Please design the disc that compresses the springs in a robot's weight balancer. A rod pulls it forward, and three nested coil springs push it back with 32 kN at 212 mm of travel.

Take the housing's rear plate as zero, forward positive, with the arm upright.
- The rod is 50 mm across. Its end face is at 33 mm and has three M12 threads on a 28 mm circle.
- The outer spring is 262 mm outside and 208 inside, and its rear end must sit at 26 mm. The middle one is 202 and 160 mm, the inner one 154 and 122 mm. Their ends may sit up to 10 mm further forward.
- The housing's bore is 270 mm.
- A fixed tube, 74 mm across, ends at 267 mm, and the disc travels 212 mm, with up to 14 mm more while the damper at the arm's end stop gives.

It must not touch the plate, which is 15 mm thick and has a 90 mm hole in its middle, closed by a cap behind it. The room is greased and closed, but can sweat. 1,500 a year.

The springs push the disc off the end of the rod, so the screws carry the whole load: 32 kN over three M12, each with 84 mm² of thread, is 127 MPa. Their heads are 12 mm high and bear on the disc's back, so they stand 6 mm into the plate's hole, 9 mm short of the cap.

It is a plain round piece, turned from C45 and zinc-plated 12 µm against damp. The rim is 262 mm across and 20 mm thick. It stands 6 mm off the plate and 4 mm clear of the bore all round.

Three steps centre the springs from inside, at 206, 158 and 120 mm, each 2 mm smaller than its spring. The seats rise by 5 mm from one spring to the next, so the two larger steps also form the seats of the middle and inner springs.

The hub is 35 mm high. An 8 mm deep recess of 50 mm centres the rod, and 27 mm of solid web remains under the screws. At 212 mm of travel the hub's face is at 253 mm, 14 mm short of the tube. The damper's give can use up all of that, so the hub can't be any higher. The springs' 90 N/mm then add 1.3 kN, which takes the screws to 132 MPa.

The part in CadQuery (millimetres):

```python
"""Piston. z = 0 is its rear face, 6 mm in front of the rear plate with the arm upright; +z is forward."""

import cadquery as cq

EDGE = 0.5  # lead-in chamfer
CLEAR = {12: 13.5}

PISTON_T = 20
PISTON_H = 35
PISTON_WEB = PISTON_H - 8
ROD_SCREWS = 28  # pitch circle
SPRINGS = {"Outer spring": (27, 262, 0), "Middle spring": (21, 202, 5), "Inner spring": (16, 154, 10)}  # wire, outer, step: the height of its seat on the piston


def make_piston():
    piston = cq.Workplane("XY").circle(SPRINGS["Outer spring"][1] / 2).extrude(PISTON_T).edges("%CIRCLE").chamfer(EDGE)

    # a spigot inside each spring, up to the seat of the next
    seats = [PISTON_T + step for _, _, step in SPRINGS.values()]
    for (wire, outer, _), z0, z1 in zip(SPRINGS.values(), seats, seats[1:] + [PISTON_H]):
        piston = (
            piston.faces(">Z").workplane()
            .circle((outer - 2 * wire - 2) / 2).extrude(z1 - z0)
            .faces(">Z").edges().chamfer(EDGE)
        )

    # bore
    piston = (
        piston.faces(">Z").workplane()
        .hole(50, PISTON_H - PISTON_WEB)
        .faces(">Z").edges(cq.selectors.RadiusNthSelector(0)).chamfer(EDGE)
    )

    # screw holes
    return piston.faces(">Z").workplane().polarArray(ROD_SCREWS / 2, 0, 360, 3).hole(CLEAR[12])


result = make_piston()
```
